Two of these carry the pressure chamber of a soldering oven, one under each side. Distances run forward from the middle of the rear beam, heights from the beams' tops.

- Three 40 mm wide beams cross below, at 0, 170 and 720 mm.
- The chamber's underside lies at height 50, on spacers 30 mm across and 10 high. M10 cap screws with 16 mm heads enter from below at 340 and 580, 20 mm inside the chamber's side.
- A gas spring's M8 stud crosses at 370, height 20, in a 12 mm steel sleeve. The spring's eye lies 39 mm outside the chamber's side.
- On the left, seen from behind, a gas panel hangs on the inner face by two M6 cap screws with 10 mm heads, put in from outside at 405 and 535, height 20.
- Each chamber screw brings 200 N down, the spring 500 N.
- 60 a year.

The spring loads this rail off centre: 500 N at 59 mm from its middle twists it with 30 N m. A closed tube takes that at about 5 MPa, where an open channel would wind up. So I saw 760 mm of 40 x 40 x 2 mm tube in S235 and weld it across the beams. Its 40 mm and the spacers' 10 make up the height.

The chamber's screws bear on the inside of the upper wall, through 11 mm holes. Their heads and the key pass through 18 mm holes below. The rear pair of holes is the weakest place: 86 N m on the 2.3 cm³ left there gives about 38 MPa, against a yield of 235.

The gas panel's screws work the same way, with 6.6 mm holes inside and 12 mm outside. On the right-hand rail they stay empty, which saves a second part.

Holes of 12.1 mm in both sides take the sleeve, so the stud's nut can't crush the tube.

The part in FreeCAD (millimetres):

```python
"""Chamber rail. The origin is its middle, 360 in front of the rear beam's middle and 20 above the beams' tops; x runs forward, y to the left as seen from behind.
POST_Y, CHAMBER_Y, STRUT_ANCHOR_Y and GAS_PANEL_Y count from the oven's rear wall, 100 behind the rear beam's middle."""

import FreeCAD as App
import Part
from FreeCAD import Vector

X, Y, Z = Vector(1, 0, 0), Vector(0, 1, 0), Vector(0, 0, 1)
SIDES = (-1, 1)
CLEAR = {3: 3.4, 4: 4.5, 5: 5.5, 6: 6.6, 8: 9, 10: 11, 20: 20.5}
ACCESS = {6: 12, 8: 15, 10: 18}
DEPTH = 920
TUBE, TUBE_WALL, TUBE_R, RAIL_SLEEVE = 40, 2, 4, (12, 9)
POST_Y = (100, DEPTH - 100)
RAIL_L = POST_Y[1] - POST_Y[0] + TUBE
CHAMBER_Y = 560
FOOT_Y = 120
PORT_PLAY = 0.1
STRUT_ANCHOR_Y = 470
GAS_PANEL_Y = 545
GAS_PANEL_BOLTS = (-40, 90)


def rods(starts, way, d, length):
    return [Part.makeCylinder(d / 2, length, start, way) for start in starts]


def rounded_bar(length, size, r):
    """Square bar along x, about its middle, with its long edges rounded."""
    bar = Part.makeBox(length, size, size, Vector(-length / 2, -size / 2, -size / 2))
    return bar.makeFillet(r, [e for e in bar.Edges if e.BoundBox.XLength > length / 2])


def box_tube(length):
    """Frame tube along x, about its middle."""
    outside = rounded_bar(length, TUBE, TUBE_R)
    inside = rounded_bar(length, TUBE - 2 * TUBE_WALL, TUBE_R - TUBE_WALL)
    return outside.cut(inside)


def frame_member(length, *rows):
    """A length of frame tube. A row is (the wall's outward way, places along it, diameter)."""
    holes = []
    for way, places, d in rows:
        holes += rods([X * x + way * (TUBE / 2) for x in places], way * -1, d, TUBE / 2)
    return box_tube(length).cut(holes)


def bolted(way, places, d):
    """A cap screw bears on the inside of one wall; its head and the key pass through the other."""
    return (way, places, CLEAR[d]), (way * -1, places, ACCESS[d])


def along_rail(middle, offsets):
    return [middle + y - DEPTH / 2 for y in offsets]


result = frame_member(
    RAIL_L,
    *bolted(Z, along_rail(CHAMBER_Y, (-FOOT_Y, FOOT_Y)), 10),
    *((Y * s, along_rail(STRUT_ANCHOR_Y, [0]), RAIL_SLEEVE[0] + PORT_PLAY) for s in SIDES),
    *bolted(Y * -1, along_rail(GAS_PANEL_Y, GAS_PANEL_BOLTS), 6),
)
Part.show(result)
```
